An upright screw limits how far a microscope's stage can rise, so that the slide is not driven hard into the objective. A fitter or teacher sets it with two fingers, by means of this part on the screw's upper end. Heights are in mm above the bar that holds the screw.
- Screw: M3 × 0.5, its end at 17.25 in the usual setting.
- A lock nut, 9 across and 4 high, sits on the bar and must be free to rise a few turns.
- Behind, the arm's face is 8.8 from the screw's axis at height 21 and curves forward above that. In front, idle objectives swing past at about 12.
- The setting must be good to 0.1 mm.
- The force of a stage driven against the stop goes through the screw into the bar's thread, not through this part.
- Wiped with 70% ethanol.
- Quantity: 2,000 a year.

Space for fingers decides the size. Between the arm and the passing objectives there is about 20 mm, so a wide knob would leave no room to hold it. I make it a slim cylinder, 5.5 mm across and 10 mm long, gripped between fingertips.

Small as it is, it sets finely enough: the screw moves 0.5 mm a turn, so 0.1 mm is a fifth of a turn.

The M3 thread is 6 mm deep, twice the screw's diameter. The knob's lower end then stands 11.25 mm above the bar, which leaves the lock nut 7.25 mm to rise. The hole is blind, so the top is closed and the screw's end is covered. Thread locker makes knob and screw turn as one.

It is turned from C360 bar, which cuts small threads cleanly, and chromed to withstand the daily wipe.

The model, in OpenSCAD:

```openscad
// Stop knob. Heights here are from its lower end, which stands 11.25 mm above the bar.

$fn = 96;

outside = [5.5, 10];                      // diameter, top
bore = [[3, 6], [2.5, 7.5], [0, 8.25]];   // diameter, height; the last is the tip of the cone
edge = 0.3;

r = outside[0] / 2;
top = outside[1];
mouth_r = bore[0][0] / 2;
inner_r = bore[1][0] / 2;

rotate_extrude()
    polygon([
        // outside, with chamfered rims
        [r - edge, 0],
        [r, edge],
        [r, top - edge],
        [r - edge, top],
        [0, top],
        // blind bore, from its tip down to the chamfered mouth
        [0, bore[2][1]],
        [inner_r, bore[1][1]],
        [inner_r, bore[0][1]],
        [mouth_r, bore[0][1]],
        [mouth_r, edge],
        [mouth_r + edge, 0]
    ]);
```
